- Carries the motor magnet and an overhung 0.87 kg rotor in a vacuum pump running at 1,010 Hz. No bending resonance may lie within 20% of that.
- Heights start at the underside of the lower bearing.
- Lower bearing: 8 mm bore, 0 to 6. An M6 x 0.75 nut, 7 mm long, clamps it from below. The housing's floor is at -10.
- Magnet: 14 mm bore, 20 to 48, pressed on from below.
- Upper bearing: 12 mm bore, 64 to 70, with a collar and shim above it to 75. Its mount has a 21 mm opening from 60 to 64.
- Rotor: 11.5 mm bore from 75 to 99, shrunk on by 0.03 mm. An M6 screw from above clamps it and the upper bearing with up to 8 kN when hot.
- Surroundings: gas at 3 mbar with traces of solvent.
- Quantity: 2,000 a year.

The rotor hangs beyond the upper bearing, so the shaft bends most near there. From the magnet to 3 mm short of the bearing I make it 17 mm thick, which still clears the mount's opening by 2 mm a side. I estimate the first bending resonance above 1,750 Hz, still to be tested.

It is turned from 17-4PH, age-hardened and ground. This steel resists the solvent and moves little in hardening.

The seats narrow toward both ends, so every piece slides over the seats beyond its own. The journals are 0.002 mm larger than the bearing bores, the magnet's seat is 14.02 mm and the rotor's 11.53 mm. Shoulders of 11 and 15.4 mm stop the inner rings.

A 4.9 mm relief behind the lower thread runs 0.5 mm into the bearing, so the nut presses the ring and not the shaft.

The upper end is tapped M6, 10 mm deep. Around that thread 76 mm² remain, and 8,000 / 76 gives 105 MPa.

The part in FreeCAD (millimetres):

```python
"""Shaft. Its z = 0 is the lower end, 8 mm below the underside of the lower bearing.

SHAFT_Z and the heights of bearings and motor count from the pump's underside, 42 mm below that bearing; ROOF_Z and WELL_Z count from STACK_Z.
"""

import FreeCAD as App
import Part
from FreeCAD import Vector
from math import radians, tan

EDGE = 0.5
RELIEF = 2.5
PITCH = {3: 0.5, 4: 0.7, 5: 0.8, 6: 1, 8: 1.25, 16: 1}
TAP_DRILL = {3: 2.5, 4: 3.3, 5: 4.2, 6: 5, 8: 6.8, 16: 15}
TAP_DEPTH = {3: 7, 4: 9, 6: 10, 8: 12.5}
BASE_H = 52.5
MOTOR_Z = 62
MOTOR_L = 28
MOTOR_TOP = MOTOR_Z + MOTOR_L
FLANGE_T = 9.5
SPIGOT_H = 8
FLANGE_H = FLANGE_T + SPIGOT_H
STACK_Z = BASE_H + FLANGE_H
ROOF_Z = 47
WELL_Z = 71
UPPER_JOURNAL_R = 6
UPPER_BEARING_Z = 106
UPPER_SHOULDER_R = 7.7
LOWER_JOURNAL_R = 4
LOWER_BEARING_Z = 42
LOWER_SHOULDER_R = 5.5
BEARING_W = 6
PUSH_FIT = 0.002
SHAFT_Z, SHAFT_R, SHAFT_BODY_TOP = 34, 8.5, 103  # short and stout, to keep its first bending resonance above 1212 Hz
ROTOR_BORE_R, ROTOR_FIT = 5.75, 0.03  # paired by gauge within 0.002, so that the seat still grips hot and at speed
SHAFT_L, CENTRE_HOLE = STACK_Z + WELL_Z - 1 - SHAFT_Z, 2
NUT_THREAD = 6
NUT_ROOT_R = 2.45
MAGNET_BORE_R = 7
MAGNET_FIT = 0.02
SHAFT_STEPS = [(r, z - SHAFT_Z) for r, z in (  # radius, and where it ends
    (NUT_THREAD / 2, LOWER_BEARING_Z + EDGE - RELIEF), (NUT_ROOT_R, LOWER_BEARING_Z + EDGE),
    (LOWER_JOURNAL_R + PUSH_FIT / 2, LOWER_BEARING_Z + BEARING_W), (LOWER_SHOULDER_R, MOTOR_Z),
    (MAGNET_BORE_R + MAGNET_FIT / 2, MOTOR_TOP), (SHAFT_R, SHAFT_BODY_TOP), (UPPER_SHOULDER_R, UPPER_BEARING_Z),
    (UPPER_JOURNAL_R + PUSH_FIT / 2, STACK_Z + ROOF_Z), (ROTOR_BORE_R + ROTOR_FIT / 2, SHAFT_Z + SHAFT_L))]
SHAFT_OUTSIDE = [
    (NUT_ROOT_R, 0), (NUT_THREAD / 2, NUT_THREAD / 2 - NUT_ROOT_R),
    *[(r, z) for (below, z), (above, _) in zip(SHAFT_STEPS, SHAFT_STEPS[1:]) for r in (below, above)],
    (SHAFT_STEPS[-1][0], SHAFT_L - 1), (ROTOR_BORE_R - EDGE, SHAFT_L)]


def turned(section):
    points = [Vector(r, 0, z) for r, z in section]
    face = Part.Face(Part.makePolygon(points + points[:1]))
    return face.revolve(Vector(0, 0, 0), Vector(0, 0, 1), 360)


def tapped(d, depth=None, drilled=None):
    """A blind tapped hole below z = 0."""
    depth = depth or TAP_DEPTH[d]
    core, end = TAP_DRILL[d] / 2, drilled or depth + 2 * PITCH[d]
    return turned([(0, 0), (d / 2, 0), (d / 2, -depth), (core, -depth), (core, -end), (0, -end)])


shaft = turned([(0, 0), *SHAFT_OUTSIDE, (0, SHAFT_L)])
shaft = shaft.cut(tapped(6).translated(Vector(0, 0, SHAFT_L)))
shaft = shaft.cut(Part.makeCone(CENTRE_HOLE * tan(radians(30)), 0, CENTRE_HOLE))

result = shaft
Part.show(result)
```
